A cast electrical and gear housing works in spray and garnet slurry. Its lid seats directly on the metal rim, and this gasket closes the joint.
- It lies in a rebate 3 mm wide and 2 mm deep, open towards the inside.
- The rebate's inner edge, from the housing's centre, is a 152 × 230 mm opening. Pads narrow it to x ±67 over y −120 to −107, −61 to −26, 40 to 68 and 107 to 120. Corners have 3.9 mm radius.
- Twelve M5 screws outside the rebate hold the lid, which is 10 mm aluminium at the rim. The gasket must not bow it or keep it off its seat.
- It must stay in place when the lid is lifted for repairs.
- 100 a year.

Because the lid lands on metal, the gasket has to fill a fixed 2 mm space with very little force. Solid rubber would press many times harder and could bow the lid, so I use closed-cell chloroprene sponge, 3 mm thick, squeezed by a third.

At roughly 0.3 N per millimetre, its 0.8 m or so of length pushes with about 240 N, or 20 N a screw.

The ring follows the rebate exactly, 3 mm wide all round, and is cut in one piece so that no joint can leak. A computer-guided oscillating knife cuts it from sheet without a die. Don't cut it by laser: burning chloroprene gives off hydrogen chloride, which harms the lungs and corrodes the machine. Adhesive on the underside holds it in the rebate when the lid comes off.

The model, in FreeCAD:

```python
"""Lid gasket."""

import FreeCAD as App
import Part
from FreeCAD import Vector

BODY_L = 240
BODY_W = 162
SPONGE_T = 3
REBATE_W = 3
WALL = 5
PAD_X = 67  # inner face of the pads that take the lid screws and the handles
PADS = [(-120, -107), (-61, -26), (40, 68), (107, 120)]  # from y to y
CORNER_R = 3.9


def rim_opening(grow=0):
    """Face of the opening between the pads, grown outwards by grow."""
    x = BODY_W / 2 - WALL
    y = BODY_L / 2 - WALL

    # counter-clockwise: up the right side, then down the left
    right = []
    for y0, y1 in PADS:
        if y0 > -y:
            right.append(Vector(x, y0, 0))
        right.append(Vector(PAD_X, max(y0, -y), 0))
        right.append(Vector(PAD_X, min(y1, y), 0))
        if y1 < y:
            right.append(Vector(x, y1, 0))
    points = right + [Vector(-p.x, p.y, 0) for p in reversed(right)]

    arcs = []
    for i, p in enumerate(points):
        u = (points[i - 1] - p).normalize()
        v = (points[(i + 1) % len(points)] - p).normalize()
        center = p + (u + v) * CORNER_R
        # outer corners get a larger radius, inner corners a smaller one
        r = CORNER_R + grow if v.cross(u).z > 0 else CORNER_R - grow
        arcs.append((center - v * r, center - (u + v).normalize() * r, center - u * r))

    edges = []
    for i, (start, middle, end) in enumerate(arcs):
        edges.append(Part.LineSegment(arcs[i - 1][2], start).toShape())
        edges.append(Part.Arc(start, middle, end).toShape())
    return Part.Face(Part.Wire(edges))


def rebate_outline():
    return rim_opening(REBATE_W)


height = Vector(0, 0, SPONGE_T)
gasket = rebate_outline().extrude(height).cut(rim_opening().extrude(height))

result = gasket
Part.show(result)
```
